- Soft lining between a gripper's metal jaw and a warm plastic preform or tube of 13 to 25 mm diameter.
- It must not mark the part, must grip when smooth, and must be replaceable by hand with the jaw in place.
- Datum: centre of the jaw's concave cradle, at mid-breadth; x points into the jaw.
- Cradle: 14 mm radius, 16 mm broad, from y −9.6, where the tip's rounding begins, to y +13.
- Six holes run through the jaw along x, at y +10, +1.5 and −7, each 4 mm either side of the middle. They are 3.2 mm wide from the cradle, then 2.5 mm for the last 2 mm.
- Metal thickness along those holes: 7.5, 5.4 and 4.6 mm.
- Load: up to 32 N pressing the part into the pad. Part surface up to 80 °C.
- 3,000 a year, with little tooling money.

Silicone of 50 Shore A takes the 80 °C and is soft enough for warm plastic. At 3,000 a year a compression mould is the cheap way to form it.

The pad is 2 mm thick, which leaves a 12 mm gripping radius, close to the largest part's 12.5. It is 14 mm broad, so 1 mm of metal stands beyond it on each side. Forty low studs, 1.2 mm wide and 0.3 mm high, cover the gripping face.

Six tails hold it without glue. Each has a 3.1 mm root in the wide hole, a 2.5 mm neck in the narrow one and a 3.1 mm barb behind the jaw. The tail runs on past the barb, so its point comes out before the barb meets the narrow hole. Four tails reach 12.2 mm from the cradle's surface. At y +10, where the metal is thickest, a tail of that length has only 0.8 mm out by then, nearly all of it taper: too little to pull on, so the pad couldn't be fitted by hand there. The two tails at y +10 are therefore 3 mm longer, reaching 15.2 mm, and have 3.8 mm out to pull on.

The gripping face has rounded edges. The back's edges are square, because the mould parts there and keeps flash off the part.

The model, in FreeCAD:

```python
"""Pad, in the jaw's frame: origin on the jaw's pivot, at mid-breadth. The brief's datum, the cradle's centre, is at (-11, -28.5, 0)."""

import math
import FreeCAD as App
import Part
from FreeCAD import Vector

EDGE = 0.3
THICK = 16
FLANK = 5  # the straight outer side
CRADLE, CRADLE_R = (-11, -28.5), 14
BACK, BACK_R, BACK_BLEND = (-8.7, -26.5), 17, 5
HORN_X = -5.8
TIP_Y = -40
PAD_THICK, PAD_BREADTH, PAD_R, PAD_EDGE = 2, 14, 0.5, 0.4
PAD_HORN_X, PAD_TIP_Y = -7, -37.5
STUD_D, STUD_HIGH = 1.2, 0.3
STUD_COLUMNS, STUD_FIRST, STUD_ANGLE = 8, 64, 14
STUD_ROWS, STUD_PITCH = 5, 2.8
TAIL_MID_Y, TAIL_PITCH, TAIL_ROW = -27, 8.5, 4
TAIL_YS = [TAIL_MID_Y + k * TAIL_PITCH for k in (1, 0, -1)]
TAIL_D, TAIL_POINT = 2.4, 0.7
TAIL_LENGTHS = [15.2, 12.2, 12.2]  # from the cradle's surface, in the order of TAIL_YS; the first crosses the thickest metal
BARB_D, BARB_LENGTH, BARB_LEAD = 3.1, 1.4, 0.7
TAIL_HOLE = 2.5
TAIL_LAND = 2

X, Z = Vector(1, 0, 0), Vector(0, 0, 1)


def arc_x(centre, radius, y):
    """Where the outer side of a circle crosses y."""
    return centre[0] + math.sqrt(radius**2 - (y - centre[1]) ** 2)


def cradle_cylinder(radius):
    """A cylinder about the cradle's centre, with its seam on the open side."""
    cylinder = Part.makeCylinder(radius, THICK, Vector(*CRADLE, -THICK / 2))
    return cylinder.rotated(Vector(*CRADLE, 0), Z, 180)


TAIL_BORE_ENDS = [arc_x(BACK, BACK_R, y) - TAIL_LAND for y in TAIL_YS]


def jaw_back():
    """The jaw behind the cradle, where the tails come out: the round back and its blend into the flank."""
    z = -THICK / 2
    reach = BACK_R + BACK_BLEND
    blend_x = FLANK + BACK_BLEND
    blend_y = BACK[1] + math.sqrt(reach**2 - (blend_x - BACK[0]) ** 2)
    join_x = BACK[0] + (blend_x - BACK[0]) * BACK_R / reach
    join_y = BACK[1] + (blend_y - BACK[1]) * BACK_R / reach
    mid_y = (blend_y + join_y) / 2
    mid_x = blend_x - math.sqrt(BACK_BLEND**2 - (mid_y - blend_y) ** 2)

    top = Vector(FLANK, blend_y, z)
    join = Vector(join_x, join_y, z)
    bottom = Vector(arc_x(BACK, BACK_R, TIP_Y), TIP_Y, z)
    blend = Part.Arc(top, Vector(mid_x, mid_y, z), join).toShape()
    back = Part.Arc(join, Vector(BACK[0] + BACK_R, BACK[1], z), bottom).toShape()
    rest = Part.makePolygon([bottom, Vector(HORN_X, TIP_Y, z), Vector(HORN_X, blend_y, z), top])
    return Part.Face(Part.Wire([blend, back] + rest.Edges)).extrude(Vector(0, 0, THICK))


def pad_blank():
    """The pad at twice its thickness, with all its edges round."""
    z = -PAD_BREADTH / 2
    arcs = []
    for radius in (CRADLE_R - PAD_THICK, CRADLE_R + PAD_THICK):
        tip = Vector(arc_x(CRADLE, radius, PAD_TIP_Y), PAD_TIP_Y, z)
        middle = Vector(CRADLE[0] + radius, CRADLE[1], z)
        horn = Vector(PAD_HORN_X, CRADLE[1] + math.sqrt(radius**2 - (PAD_HORN_X - CRADLE[0]) ** 2), z)
        arcs.append((tip, middle, horn))
    (tip_in, mid_in, horn_in), (tip_out, mid_out, horn_out) = arcs
    plan = Part.Wire([
        Part.Arc(tip_in, mid_in, horn_in).toShape(),
        Part.LineSegment(horn_in, horn_out).toShape(),
        Part.Arc(horn_out, mid_out, tip_out).toShape(),
        Part.LineSegment(tip_out, tip_in).toShape(),
    ])
    blank = Part.Face(plan).extrude(Vector(0, 0, PAD_BREADTH))
    blank = blank.makeFillet(PAD_R, [e for e in blank.Edges if e.BoundBox.ZLength > 1])
    return blank.makeFillet(PAD_EDGE, [e for e in blank.Edges if e.BoundBox.ZLength < 0.01])


grip_r = CRADLE_R - PAD_THICK
stud_r = (STUD_D**2 / 4 + STUD_HIGH**2) / (2 * STUD_HIGH)

# Each tail: a root in the jaw's counterbore, a neck in its hole, a barb behind it, and a pointed end to pull on
jaw = jaw_back()
root_cut = cradle_cylinder(CRADLE_R - PAD_THICK / 2)
tails = []
for y, length, end in zip(TAIL_YS, TAIL_LENGTHS, TAIL_BORE_ENDS):
    barb, tip = arc_x(BACK, BACK_R, y) + BARB_LENGTH, arc_x(CRADLE, CRADLE_R, y) + length
    root_end = end - EDGE
    for z in (TAIL_ROW, -TAIL_ROW):
        root = Part.makeCylinder(BARB_D / 2, root_end - CRADLE[0], Vector(CRADLE[0], y, z), X)
        neck = Part.makeCylinder(TAIL_HOLE / 2, barb - root_end, Vector(root_end, y, z), X)
        profile = [(end, 0), (tip, 0), (tip, EDGE), (tip - TAIL_POINT, TAIL_D / 2), (barb + BARB_LEAD, TAIL_D / 2),
                   (barb, BARB_D / 2), (end, BARB_D / 2), (end, 0)]
        outline = Part.makePolygon([Vector(x, y + r, z) for x, r in profile])
        point = Part.Face(outline).revolve(Vector(0, y, z), X, 360)
        tails += [root.cut(root_cut), neck, point.cut(jaw)]

# The edges of the gripping face are round; those of the back are square, where the mould parts
pad = pad_blank().common(cradle_cylinder(CRADLE_R))

studs = []
for k in range(STUD_ROWS):
    z = (k - (STUD_ROWS - 1) / 2) * STUD_PITCH
    for column in range(STUD_COLUMNS):
        angle = math.radians(STUD_FIRST - column * STUD_ANGLE)
        reach = grip_r + stud_r - STUD_HIGH
        centre = Vector(CRADLE[0] + reach * math.cos(angle), CRADLE[1] + reach * math.sin(angle), z)
        studs.append(Part.makeSphere(stud_r, centre))

result = pad.multiFuse(tails + studs).removeSplitter()
Part.show(result)
```
